Design the door half of a toggle clamp, the piece that a U-bolt catches and pulls. It is held by four M10 cap screws, 57.2 mm across the pull and 35 mm along it. From the middle of that pattern on the mounting face, the crossbar's axis must seat 31 mm up and 2.5 mm away from the frame. The U-bolt is 12 mm rod with legs 53 mm apart and corners bent to 15 mm on the centreline; it yields at 940 MPa. It pulls toward the frame with up to 34.3 kN, shared by its legs. The operator lays the crossbar down by hand on the side away from the frame and lifts it off the same way. Yearly need is 5,000, for indoor use in oil mist.

The danger is less to this piece than to the rod. Pulled at the middle of its crossbar, it would see at least 34.3 kN × 53 mm / 8 = 227 Nm, or 1,340 MPa. So the hook's seat swells into a saddle 30 mm wide, grooved to the inside of the bends. It supports the rod out to 14.5 mm each side, cuts the leg's arm to 12 mm and centres the U-bolt.

The throat is 13 mm high for the 12 mm rod and opens away from the frame. A block in front of it carries the crossbar while it is slid in. The hook is 25 mm wide; 5 mm below the pull its stem is 15 mm deep and sees about 180 MPa.

I investment cast it in 42CrMo4, because a wax die that opens sideways forms the throat directly. Facing, drilling and hardening follow. The plate is 55 × 79.5 × 10 mm, with recesses for the screw heads.

CAD program (build123d, mm):

```python
"""Latch plate."""

from math import radians, tan
from build123d import *

PLATE_W, PLATE_T, PLATE_R = 79.5, 10, 5
LATCH_L = 55
HOLE_PITCH, LATCH_PITCH = 57.2, 35
HOLE_D, RECESS_D, RECESS_DEPTH = 10.5, 17, 4
EDGE_R, ROOT_R = 1, 3
LEAD_IN = 0.5  # chamfer under the screw heads
HOOK_W, HOOK_H, HOOK_LEAN = 25, 48, 13.5
HOOK_TIP, HOOK_HEEL, BLOCK_FRONT = -10, 20, -21
HOOK_EDGE_R, HOOK_NOSE_R, HOOK_CREST_R = 4, 4.5, 6
SEAT_X, SEAT_Z, THROAT = -2.5, 31, 13
SADDLE_L, SADDLE_W, SADDLE_H, SADDLE_TOP = 13, 30, 12.5, 3.5  # it bears inside the U-bolt's bends and centres it
SADDLE_R, SADDLE_ROOT_R, SADDLE_LIP_R = 3, 1.5, 0.8
ROD_D = 12
LEG_PITCH, LEG_L = 53, 162
BEND_R = 15


def corners(sketch, *points):
    return [sketch.vertices().sort_by_distance(point)[0] for point in points]


def mounting_holes(pitch):
    return [(x * pitch / 2, y * HOLE_PITCH / 2) for x, y in ((-1, -1), (1, -1), (1, 1), (-1, 1))]


def plate(length):
    with BuildPart() as part:
        with BuildSketch():
            RectangleRounded(length, PLATE_W, PLATE_R)
        extrude(amount=PLATE_T)
        fillet(part.edges().group_by(Axis.Z)[-1], EDGE_R)
    return part.part


def bent_rod(diameter):
    """The U-bolt's shape; a thicker rod keeps the same inside line."""
    more = (diameter - ROD_D) / 2
    y = LEG_PITCH / 2 + more
    with BuildPart() as part:
        with BuildLine():
            FilletPolyline((LEG_L, -y), (-more, -y), (-more, y), (LEG_L, y), radius=BEND_R + more)
        with BuildSketch(Plane.YZ.offset(LEG_L)), Locations((-y, 0)):
            Circle(diameter / 2)
        sweep()
    return part.part


def latch_body():
    """Plate, block, hook and saddle; the throat opens away from the frame."""
    floor, roof = SEAT_Z - THROAT / 2, SEAT_Z + THROAT / 2
    throat_x = SEAT_X - (THROAT - ROD_D) / 2
    nose = [(HOOK_TIP, roof), (HOOK_TIP, HOOK_H)]
    groove = Pos(SEAT_X, 0, SEAT_Z) * bent_rod(THROAT)
    crest = (HOOK_HEEL - (HOOK_H - PLATE_T) * tan(radians(HOOK_LEAN)), HOOK_H)
    with BuildPart() as part:
        with BuildSketch(Plane.XZ) as hook:
            with BuildLine():
                seat = CenterArc((throat_x, SEAT_Z), THROAT / 2, -90, 180)
                Polyline(seat @ 1, *nose, crest, (HOOK_HEEL, PLATE_T), (BLOCK_FRONT, PLATE_T), (BLOCK_FRONT, floor), seat @ 0)
            make_face()
            fillet(corners(hook, *nose, (BLOCK_FRONT, floor)), HOOK_NOSE_R)
            fillet(corners(hook, crest), HOOK_CREST_R)
        extrude(amount=HOOK_W / 2, both=True)
        fillet(part.faces().filter_by(Plane.XZ).edges().filter_by_position(Axis.Z, PLATE_T + 1, HOOK_H), HOOK_EDGE_R)
        add(plate(LATCH_L))
        top = part.faces().filter_by(Plane.XY).sort_by(Axis.Z)[1]
        fillet(top.inner_wires()[0].edges(), ROOT_R)

        # The saddle widens the seat, and is grooved to the U-bolt's shape
        with BuildPart() as saddle:
            with Locations((SEAT_X, 0, SEAT_Z + SADDLE_TOP)):
                Box(SADDLE_L, SADDLE_W, SADDLE_H, align=(Align.MIN, Align.CENTER, Align.MAX))
            fillet(saddle.edges(), SADDLE_R)
        fillet(part.edges(Select.NEW), SADDLE_ROOT_R)
        add(groove, mode=Mode.SUBTRACT)
        fillet(part.edges(Select.NEW).filter_by(lambda edge: abs(edge.center().Y) > HOOK_W / 2 - HOOK_EDGE_R + 0.1), SADDLE_LIP_R)
    return part.part


body = latch_body()
pitch = LATCH_PITCH

with BuildPart() as part:
    add(body)
    with Locations(mounting_holes(pitch)):
        with Locations((0, 0, PLATE_T)):
            CounterBoreHole(HOLE_D / 2, RECESS_D / 2, RECESS_DEPTH)
        with Locations((0, 0, PLATE_T - RECESS_DEPTH)):
            CounterSinkHole(HOLE_D / 2, HOLE_D / 2 + LEAD_IN, counter_sink_angle=90)

result = part.part
```
